Design one blade of a two-blade folding propeller that turns clockwise, seen from above.

- Two blades together lift 22 N at 6,000 rpm.
- The blade swings on an upright bush, 4.94 mm across, 15.5 mm from the rotor's axis. Flat washers, 10 mm across and 5.4 mm apart, bear on it above and below. A wave washer behind each presses them together, and the two take up 0.4 mm either way.
- It is folded by hand for transport, and spinning throws it straight.
- A battery's corner stands 225 mm from the rotor's axis at blade height. A rib passes under the front rotor, 22 mm below the middle of the blade's eye; its fin, 209 mm from the axis, reaches up to 6 mm below that middle. Keep within 199 mm.
- Each motor gives at most 0.5 N·m.
- Outdoors, light rain, -10 to 40 °C.
- 16,000 a year, four on each aircraft.

Twist, camber and a pivot eye in one piece, 16,000 times a year, call for moulding. I use glass-filled nylon for stiffness. The mould parts along the blade's edges, which are left 0.8 mm blunt.

The tip stands 190.5 mm from the rotor's axis, well clear of the battery and 18 mm short of the rib's fin. The chord is widest, 34 mm, about a third of the way along the blade. Pitch falls from 20° to 6° at the tip, because the outer blade moves faster. The tip turns down, to 8.5 mm below the eye's middle, and passes 14 mm above the rib.

The blade weighs about 11.7 g, centred 86 mm from the axis, so it pulls 0.0117 × 0.086 × 628² = 397 N. The 13 mm eye has a 5.1 mm bore and is 5.4 mm thick: 43 mm² carries that at 9.2 MPa.

Lift is harder on the neck, 9 mm from the pivot: 11 N × 109 mm = 1,200 N·mm. The blade's weight is centred about 1 mm below the neck's middle, so at first the pull adds some 400 N·mm, which makes 1,600 N·mm. It takes back 397 N·mm for each millimetre the blade rises. Fatigue there must be tested.

The part in build123d (millimetres):

```python
"""Clockwise blade, along x from its pivot, with z up from the eye's middle. The rotor's axis is at x = -15.5."""

import math
from build123d import *

ROOT_D = 13
ROOT_T = 5.4
BUSH_D = 5
EDGE_LAND, GATE_FLAT = 0.8, 0.2  # blunt blade edges, and a flat on the root for the gate
BLADE = [(3, 4.8, 9.6, 0, 0, 4.8), (9, 5, 10.5, 4, 0.4, 4.7), (17, 6, 15, 15, 1.3, 4), (29, 8, 25, 19, 2, 3.2), (42, 10, 33, 20, 2.3, 3), (59, 10.5, 34, 17, 2, 2.8),
         (77, 10, 32, 14.5, 1.6, 2.5), (94, 9.5, 30, 12, 1.1, 2.3), (111, 8.5, 27, 10, 0.6, 2.1), (127, 7.5, 24, 8.5, 0.1, 1.9), (143, 6, 20, 7.5, -0.4, 1.7),
         (154, 4.5, 17, 7, -0.7, 1.5), (162, 3, 14, 6.5, -1.3, 1.4), (169, 0.5, 10.5, 6, -4.2, 1.3), (175, -2.5, 6, 6, -7.5, 1.2)]
AIRFOIL = [(0.04, 0.4), (0.14, 0.8), (0.32, 1), (0.55, 0.84), (0.8, 0.42)]  # share of the chord, share of the thickness
CAMBER, CAMBER_X = 0.055, (9, 42)  # share of the chord, and where it starts and is full; gives 22 N at 6,000 rpm


def blade_rows(count=36):
    """The blade's sections at even steps, on fair curves through the listed ones."""
    rates = [[(v - u) / (b[0] - a[0]) for u, v in zip(a, b)] for a, b in zip(BLADE, BLADE[1:])]
    slopes = [rates[0], *([2 * p * q / (p + q) if p * q > 0 else 0 for p, q in zip(a, b)] for a, b in zip(rates, rates[1:])), rates[-1]]
    rows = []
    for i in range(count):
        x = BLADE[0][0] + (BLADE[-1][0] - BLADE[0][0]) * i / (count - 1)
        k = sum(row[0] <= x for row in BLADE[1:-1])
        step = BLADE[k + 1][0] - BLADE[k][0]
        t = (x - BLADE[k][0]) / step
        rows.append([a + (b - a) * t * t * (3 - 2 * t) + step * t * (1 - t) * (p * (1 - t) - q * t) for a, b, p, q in zip(BLADE[k], BLADE[k + 1], slopes[k], slopes[k + 1])])
    return rows


def chord_line(row, hand, y):
    """The height of a blade section's chord at y."""
    _, lead, _, pitch, high, _ = row
    return high + (hand * y - lead) * math.tan(math.radians(pitch))


def mean_point(row, hand, share):
    """y and z of a blade section's cambered mean line, that share of the chord behind the leading edge."""
    x, lead, chord, *_ = row
    y, grown = hand * (lead - share * chord), min(max((x - CAMBER_X[0]) / (CAMBER_X[1] - CAMBER_X[0]), 0), 1)
    return y, chord_line(row, hand, y) + CAMBER * grown * chord * 4 * share * (1 - share)


hand = -1

with BuildPart() as blade:
    for row in blade_rows():
        x, *_, thick = row
        mean = [(*mean_point(row, hand, share), (EDGE_LAND + t * (thick - EDGE_LAND)) / 2) for share, t in [(0, 0), *AIRFOIL, (1, 0)]]
        upper, lower = ([(y, z + way * half) for y, z, half in mean] for way in (1, -1))
        with BuildSketch(Plane.YZ.offset(x)):
            with BuildLine():
                Spline(*upper)
                Line(upper[-1], lower[-1])
                Spline(*lower[::-1])
                Line(lower[0], upper[0])
            make_face()
    loft()
    Cylinder(ROOT_D / 2, ROOT_T)
    Cylinder(BUSH_D / 2 + 0.05, ROOT_T, mode=Mode.SUBTRACT)
    with Locations((GATE_FLAT - ROOT_D / 2, 0, 0)):
        Box(1, ROOT_D, ROOT_T, align=(Align.MAX, Align.CENTER, Align.CENTER), mode=Mode.SUBTRACT)

result = blade.part
```
